The cross beam of a dispensing robot guides a carriage and houses its belt drive. Datum: mid-length, mid-height, on the motor's mounting face; x toward the motor, y down, z forward; mm.

- Fit between columns 560 apart, whose sides run from z -87 to 33; at most 110 high. Column screws are M4 at y ±43.5, z -60, -27 and 6; 5 mm dowels at y ±43.5, z -10.5.
- Two 15 mm guide rails at y ±29, seats at z 7, M3 screws at 40 pitch over 520. One rail needs a side reference.
- Behind the face: a 57 mm square motor at x 249, pilot 38.1, M4 on a 47.14 square; an idler plate at x -243, M4 at x -253 and -213, y ±24. Both must be serviceable.
- Seven leads leave the top near x -255, z -50, for a cable chain whose end is held there by two M3 screws at x -234, z -55 and -45.
- The home switch's lead passes through the face at x 275, y -33, in a 5.5 mm grommet hole.
- The belt clamp's two M4 screws are tightened from below, at x 88.5 and 101.5, z 23.5, with the carriage at x 95.
- The carriage and tools weigh 13 kg and hang up to 163 ahead of the rail seats. Drive force peaks at 200 N.
- 300 needed yearly.

A load hanging well ahead of the rails twists the beam as well as bending it, so I make the rear part a closed box and put guides and belt in an open channel 29 mm deep in front. Both come in one 6063 extrusion, with the column's screw ports in its section.

The upper and lower walls are 3.5 mm. They alone give I = 2 × 3.5 × 120 × 48.25² = 1.96 million mm⁴, so 128 N at mid-span bends the beam about 0.003 mm.

The rail pads are extruded slightly high, then both seats and a 1.5 mm shoulder for one rail are milled in one set-up. That makes them parallel whatever the extrusion's twist.

Openings 72 mm high in the back, at both ends, let the motor and the idler in and out. A 24 × 38 mm opening in the top passes the leads. The ends are milled square because the columns locate on them.

CAD program (CadQuery, mm):

```python
"""Beam; y points down."""

import cadquery as cq


def pm(half, about=0):
    return about - half, about + half


def grid(us, vs):
    return [(u, v) for u in us for v in vs]


def row(count, pitch, about=0):
    return [about + pitch * (k - (count - 1) / 2) for k in range(count)]


def shifted(points, du=0, dv=0):
    return [(u + du, v + dv) for u, v in points]


PITCH = {2: 0.4, 3: 0.5, 4: 0.7, 5: 0.8, 6: 1, 8: 1.25}
COUNTERBORE = {3: 6, 4: 8, 5: 10, 6: 11}
BASE_W, BASE_L = 560, 585
COLUMN_W = 120
COLUMN_Y = BASE_L - COLUMN_W / 2
COLUMN_RIBS = row(3, 33)
BEAM_H, BEAM_WALL, BEAM_BACK, BEAM_PORT = 100, 3.5, 5, 43.5
HATCH_X = 238
HATCH_SCREWS = grid(pm(30), pm(41.5))
HARNESS_X, OUTLET_SIZE, OUTLET_DEEP = 255, (24, 38), 12
BEAM_DOWELS, JAW_ACCESS_X = grid(pm(BEAM_PORT), [-10.5]), 95
BED_END, BED_FLOOR, RAIL_SEAT, RAIL_Y, BED_DEPTH = BASE_W / 2, 4, 7, 29, 33
RAIL_PAD, SHOULDER_H = (RAIL_Y - 9.5, RAIL_Y + 8.5), 1.5
MGN15 = dict(w=15, h=10, pitch=40, holes=14, block=(42, 32), under=4, top=16, screws=(20, 25), tapped=4)  # MGN15C guide
BLOCK_TOP = RAIL_SEAT + MGN15["top"]
MOTOR_X, IDLER_X = 249, -243
NEMA_PILOT = 38.1
NEMA_HOLES = grid(pm(23.57), pm(23.57))
IDLER_HOLE = 38
IDLER_SCREWS = grid((-10, 30), pm(24))
GRIP_SCREWS = grid(pm(6.5), [0.5])
HOME_LEAD = (275, -33)
LEAD_HOLE = 5.5
CHAIN_PITCH = 20
LOWER_LINKS = 21
CHAIN_Y = 548
CHAIN_BEND_X = -198
CHAIN_LOWER = LOWER_LINKS * CHAIN_PITCH
CHAIN_HOLES = grid([12], pm(5))
BEAM_WEB_Y = BASE_L - COLUMN_W + BED_DEPTH


def block(xs, ys, zs):
    """A box between two limits on each axis."""
    spans = (xs, ys, zs)
    size = [abs(b - a) for a, b in spans]
    return cq.Workplane("XY").box(*size).translate(tuple((a + b) / 2 for a, b in spans))


def bosses(points, d):
    """Round bars along the whole beam."""
    return cq.Workplane("YZ", origin=(-BED_END, 0, 0)).pushPoints(points).circle(d / 2).extrude(BASE_W)


def drill(body, plane, origin, points, d, depth):
    """Blind holes from a workplane; a positive depth runs along its normal."""
    return (
        body.copyWorkplane(cq.Workplane(plane, origin=origin))
        .pushPoints(points)
        .circle(d / 2)
        .cutBlind(depth)
    )


def rail_holes(guide, about=0):
    return row(guide["holes"], guide["pitch"], about)


back = BED_DEPTH - COLUMN_W
ports = grid(pm(BEAM_PORT), [BEAM_WEB_Y - COLUMN_Y + y for y in COLUMN_RIBS])
chain = BEAM_WEB_Y - CHAIN_Y
length = pm(BED_END)

beam = block(length, pm(BEAM_H / 2), (back, BED_DEPTH)).edges("|X").fillet(1)
beam = beam.cut(
    block(pm(BED_END + 5), pm(BEAM_H / 2 - BEAM_WALL), (back + BEAM_BACK, BED_DEPTH + 5)).edges("|X").fillet(1)
)

# Floor, rail pads and the master rail's shoulder.
beam = beam.union(block(length, pm(BEAM_H / 2), (0, BED_FLOOR)))
for side in (-1, 1):
    beam = beam.union(block(length, [side * y for y in RAIL_PAD], (0, RAIL_SEAT)))
beam = beam.union(block(length, (RAIL_PAD[0], RAIL_Y - MGN15["w"] / 2), (0, RAIL_SEAT + SHOULDER_H)))
beam = beam.union(bosses(ports, 8)).union(bosses(BEAM_DOWELS, 9))

# bed holes
beam = drill(beam, "XY", (0, 0, RAIL_SEAT), grid(rail_holes(MGN15), pm(RAIL_Y)), 3, -RAIL_SEAT)
beam = drill(beam, "XY", (0, 0, 0), shifted(NEMA_HOLES, MOTOR_X) + shifted(IDLER_SCREWS, IDLER_X), 4, RAIL_SEAT)
beam = (
    beam.copyWorkplane(cq.Workplane(cq.Plane((MOTOR_X, 0, 0), (1, 0, 0), (0, 0, -1))))
    .pushPoints([(0, 0)])
    .cskHole(NEMA_PILOT, NEMA_PILOT + 2 * 0.5, 90, depth=BED_FLOOR)
)
beam = drill(beam, "XY", (0, 0, 0), [(IDLER_X, 0)], IDLER_HOLE, BED_FLOOR)
beam = drill(beam, "XY", (0, 0, 0), [HOME_LEAD], LEAD_HOLE, RAIL_SEAT)

# threads, drilled three pitches deeper, and reamed dowel holes in both ends
for side in (-1, 1):
    end = cq.Workplane(cq.Plane((side * BED_END, 0, 0), (0, side, 0), (side, 0, 0)))
    beam = (
        beam.copyWorkplane(end)
        .pushPoints(ports)
        .circle(4 / 2)
        .cutBlind(-12)
        .copyWorkplane(end)
        .pushPoints(ports)
        .circle((4 - PITCH[4]) / 2)
        .cutBlind(-(12 + 3 * PITCH[4]))
        .copyWorkplane(end)
        .pushPoints(BEAM_DOWELS)
        .cskHole(5, 5 + 2 * 0.3, 90, depth=9)
    )

# a key reaches the belt clamp from below
beam = drill(
    beam, "XZ", (0, BEAM_H / 2, 0), shifted(GRIP_SCREWS, JAW_ACCESS_X, BLOCK_TOP), COUNTERBORE[4], BEAM_WALL
)

# hatches for motor and idler
for side in (-1, 1):
    beam = beam.cut(
        block((side * (HATCH_X - 36), side * (BED_END + 20)), pm(36), (back, back + BEAM_BACK)).edges("|Z").fillet(6)
    )
for x in pm(HATCH_X):
    beam = drill(beam, "XY", (0, 0, back), shifted(HATCH_SCREWS, x), 3, BEAM_BACK)

# harness outlet
beam = beam.cut(
    block(
        pm(OUTLET_SIZE[0] / 2, -HARNESS_X),
        (-BEAM_H / 2, -BEAM_H / 2 + OUTLET_DEEP),
        pm(OUTLET_SIZE[1] / 2, chain),
    )
    .edges("|Y")
    .fillet(4.5)
)
beam = drill(
    beam,
    "XZ",
    (0, -BEAM_H / 2, 0),
    [(-CHAIN_BEND_X - CHAIN_LOWER - x, chain + y) for x, y in CHAIN_HOLES],
    3,
    -BEAM_WALL,
)

result = beam
```
